- Moving half of a model jaw's hinge.
- Datum: the upper jaw's rear face, mounting face and midline; jaws closed.
- Two M4 screws, 14.5 mm each side of the midline, 5.5 mm below the mounting face. A plate covers that face as far as the rear face.
- Pivot axis 23 mm behind the rear face, 9 mm below the mounting face. Each pin has a 4.1 mm knurl, and must stay fast.
- The lower cheeks lie 27.8 to 30.3 mm from the midline. At 65° open they offer a ledge 3.5 mm below the pivot axis, from 14 mm behind it.
- A latch swings on each pin. Its bridge is 7.2 mm wide, its inner face 11.8 mm from the pivot. It stops 38° forward, and 97° further back.
- A riveted stud, 2.5 mm tail, 6.6 mm ahead of the pivot and 4.8 above: up to 135 N.
- Up to 20 g; 6,000 a year.

The bracket is a U of 2.5 mm aluminium 5052-H32, about 13 g, stamped in a progressive die and anodised. The cheeks stand outside the lower ones, with outer faces 34.3 mm from the midline, which leaves a 1.5 mm gap on each side.

The top edge of each cheek guides the latch. A notch wall 3.6 mm ahead of the latch's centre line stops its front edge in the bite. Behind the notch a hump follows the swing, about 0.4 mm under the bridge.

The rear end is a tab, folded inward by 50° so that it crosses the lower cheek's thickness. Its underside stops the opening, and its top stops the thrown latch. Tabs are bent before cheeks.

The 4 mm pin holes are reamed in one jig after bending, so that they line up. The 2.6 mm stud holes are countersunk outside, to let the rivets finish flush under the latch.

CAD program (CadQuery, mm):

```python
"""Upper bracket. The origin is on the midline and the rear face, 64 mm below the upper jaw's mounting face.
+y points back and +z up. The stirrup is the latch."""

import cadquery as cq
from math import cos, hypot, radians, sin, tan

HEIGHT = 64  # both jaws, closed
REAR_X, REAR_Z, REAR_HOLE = 14.5, 5.5, 4.5
SHEET = 2.5
BEND_R = SHEET
UPPER_X = 34.3
PIVOT = (23, 55)  # y, z
UPPER_TOP, UPPER_BOTTOM, LOBE_BOTTOM = 63.5, 49.5, 46
HUMP_R, NOTCH_DEPTH = 11.3, 10.7  # from the pivot: the hump that the stirrup swings over, and the floor of its notch
TAB_Y, TAB_ANGLE, TAB_L, TAB_TOP, TAB_BOTTOM, TAB_R = 36, 50, 5.5, 58, 51.5, 1.5
PIN_HOLE = 4
STUD_R = 8.2
STUD_ANGLE = 144
TAIL_HOLE = 2.6
CLINCH_D = 3.6
STIRRUP_W = 7.2
STIRRUP_H = 13
STIRRUP_LEAN = 38


def about_pivot(along, across, angle, radius):
    """A corner (y, z, radius), measured from the pivot in axes that are turned up by the angle."""
    c, s = cos(radians(angle)), sin(radians(angle))
    return PIVOT[0] + along * c - across * s, PIVOT[1] + along * s + across * c, radius


HALF_STIRRUP = STIRRUP_W / 2
NOTCH_TOP = (UPPER_TOP - PIVOT[1] + HALF_STIRRUP * sin(radians(STIRRUP_LEAN))) / cos(radians(STIRRUP_LEAN))
HUMP_TURN = 50  # of each of the hump's two arcs
UPPER_BACK = [about_pivot(-HALF_STIRRUP, NOTCH_TOP, STIRRUP_LEAN, 2), about_pivot(-HALF_STIRRUP, NOTCH_DEPTH, STIRRUP_LEAN, 1),
              *[about_pivot(HUMP_R * tan(radians(HUMP_TURN / 2)), HUMP_R, STIRRUP_LEAN - k * HUMP_TURN, 10) for k in (0, 1)],
              (33.9, TAB_TOP, 1)]
UPPER_BELLY = [(33, TAB_BOTTOM, 3), (28, LOBE_BOTTOM, 4), (19.5, LOBE_BOTTOM, 1.5), (18, UPPER_BOTTOM, 1.5)]
STUD_AT = about_pivot(STUD_R, 0, STUD_ANGLE, 0)[:2]


def outline(corners):
    """A sketch from corners (a, b, radius)."""
    points = [corner[:2] for corner in corners]
    sketch = cq.Sketch().polygon([*points, points[0]])
    for a, b, radius in corners:
        if radius:
            sketch = sketch.reset().vertices(cq.selectors.NearestToPointSelector((a, b, 0))).fillet(radius)
    return sketch.reset()


# the right half of the bent sheet, seen from above
turn = radians(TAB_ANGLE)
lead = (BEND_R + SHEET / 2) * tan(turn / 2)
tip_x = UPPER_X - SHEET / 2 - (lead + TAB_L) * sin(turn)
tip_y = TAB_Y + lead + (lead + TAB_L) * cos(turn)
side_x, side_y = SHEET / 2 * cos(turn), SHEET / 2 * sin(turn)
outer_r = BEND_R + SHEET
strip = outline([
    (0, 0, 0),
    (UPPER_X, 0, outer_r),
    (UPPER_X, TAB_Y + outer_r * tan(turn / 2), outer_r),
    (tip_x + side_x, tip_y + side_y, 0),
    (tip_x - side_x, tip_y - side_y, 0),
    (UPPER_X - SHEET, TAB_Y + BEND_R * tan(turn / 2), BEND_R),
    (UPPER_X - SHEET, SHEET, BEND_R),
    (0, SHEET, 0),
])
profile = outline([(0, UPPER_TOP, 0), *UPPER_BACK, (2 * TAB_Y, TAB_TOP, 0), (2 * TAB_Y, TAB_BOTTOM, 0), *UPPER_BELLY, (0, UPPER_BOTTOM, 0)])

bracket = (
    cq.Workplane("XY", origin=(0, 0, LOBE_BOTTOM))
    .placeSketch(strip)
    .extrude(PIVOT[1] + STIRRUP_H - LOBE_BOTTOM)
    .intersect(cq.Workplane("YZ").placeSketch(profile).extrude(2 * UPPER_X, both=True))
    .edges()
    .filter(lambda e: hypot(e.Center().x - tip_x, e.Center().y - tip_y) < 0.1)
    .fillet(TAB_R)
)
bracket = bracket.copyWorkplane(cq.Workplane("XZ")).pushPoints([(REAR_X, HEIGHT - REAR_Z)]).hole(REAR_HOLE)

side = cq.Workplane("YZ", origin=(UPPER_X, 0, 0))
bracket = bracket.copyWorkplane(side).pushPoints([PIVOT]).hole(PIN_HOLE)
bracket = bracket.copyWorkplane(side).pushPoints([STUD_AT]).cskHole(TAIL_HOLE, CLINCH_D, 90)

result = bracket.mirror("YZ", union=True)
```
